- Stiffens a server's circuit board from below, where a sprung heat sink presses a large processor into its socket.
- Datum: the socket's centre. The socket above the board is 62 x 82 mm.
- Four M4 shoulder screws come down through the board at ±29 mm across and ±50 mm along. Their threads reach 4.3 mm below the board's underside.
- Each screw pulls up with 168 N, 670 N in all, for the machine's life.
- Sheet metal lies 5.8 mm below the board's underside and must not be touched.
- The board has live tracks, so the contact face must insulate.
- Warm, dry air.
- Eight to a server, 12,000 a year.

The screws pull up outside the socket while the socket presses down between them, so this is a short, stiff beam.

Two screws, 335 N, act 50 mm from the centre. The socket's push on that half acts at about 20.5 mm. The moment is 335 x 29.5 = 9,900 N·mm. Across the middle, 48.2 mm of steel 4.76 mm thick has a section modulus of 182 mm³, so the stress is 54 MPa. Half the thickness would give about 217 MPa, close to mild steel's 235 MPa yield, and eight times the bending.

At 4.76 mm the plate still clears the sheet metal by about 1 mm, or 0.8 mm with its coat on both faces.

It is 76.2 x 116 mm with a 28 x 40 mm opening, blanked from mild steel. The four holes are tapped M4 in the plate itself, so there are no nuts to hold under the board. A 0.12 mm powder coat insulates it; the threads are masked.

The model, in CadQuery:

```python
"""Back plate. Takes the four springs' pull; its epoxy coat insulates it from the board."""

import cadquery as cq

SIDES = (-1, 1)
BACK_T = 4.76
SINK, SINK_SCREWS = (76.2, 116), [(i * 29, j * 50) for i in SIDES for j in SIDES]

thickness = BACK_T
opening = (28, 40, 5)
hole = 4

plate = cq.Workplane("XY").rect(*SINK).extrude(thickness).edges("|Z").fillet(4)
window = cq.Workplane("XY").rect(*opening[:2]).extrude(thickness).edges("|Z").fillet(opening[2])
screws = cq.Workplane("XY").pushPoints(SINK_SCREWS).circle(hole / 2).extrude(thickness)

result = plate.cut(window).cut(screws)
```
